The levelling lever of a hand plane swings on this pivot, in a channel sunk into the blade's bed.
- Bed casting: iron, 4 mm thick at the channel's floor, with a 3.1 mm hole through it. The floor is 3.5 mm below the bed.
- Lever: 2 mm steel strip lying on the floor, with a 4.2 mm hole.
- The blade slides over the bed, so nothing may reach its surface.
- The lever must swing freely by 11° each way for the life of the tool, and must not lift off.
- Side load on the pivot: up to 530 N.
- Permanent joint, closed from behind the casting; 10,000 a year.

If a plain rivet were closed on the lever, it would clamp it. This one has a shoulder, 4 mm across and 2.2 mm high, that seats on the channel floor and takes the closing force. The 2 mm lever keeps 0.2 mm of play under the head, and 0.2 mm in its hole.

The head is 7 mm across and 1 mm thick. Shoulder and head together stand 3.2 mm high in a 3.5 mm channel, so the top stays 0.3 mm below the bed.

A 3 mm shank goes through the 4 mm of iron, and its tail is set to 4.6 mm across and 1 mm high. At 530 N the shank's shear stress is 530/7.1 = 75 MPa.

Soft C10C steel, cold headed and zinc plated, closes without cracking and without a heavy blow on the casting.

CAD program (CadQuery, mm):

```python
"""Lever rivet, drawn with its tail set. z = 0 is the channel floor, and the head points to +z.

HEAD_BACK and CHANNEL_FLOOR are heights from the upper face of the 2 mm blade, so the bed is at -2.
"""

import cadquery as cq

HEAD_BACK = -9.5
CHANNEL_FLOOR = -5.5
LEVER_T = 2
RIVET_D = 3
SHOULDER_D = 4
SHOULDER_L, RIVET_HEAD, RIVET_HEAD_T, SET_D, SET_T = LEVER_T + 0.2, 7, 1, 4.6, 1


def set_tail(grip):
    return [(0, -grip - SET_T), (SET_D / 2, -grip - SET_T), (SET_D / 2, -grip), (RIVET_D / 2, -grip), (RIVET_D / 2, 0)]


def rivet_head():
    return [(SHOULDER_D / 2, 0), (SHOULDER_D / 2, SHOULDER_L), (RIVET_HEAD / 2, SHOULDER_L), (RIVET_HEAD / 2, SHOULDER_L + RIVET_HEAD_T), (0, SHOULDER_L + RIVET_HEAD_T)]


corners = set_tail(CHANNEL_FLOOR - HEAD_BACK) + rivet_head()

result = (
    cq.Workplane("XZ")
    .polyline(corners)
    .close()
    .revolve(360, (0, 0), (0, 1))
    .faces("<Z")
    .edges()
    .fillet(0.6)
    .faces(">Z")
    .edges()
    .fillet(0.4)
)
```
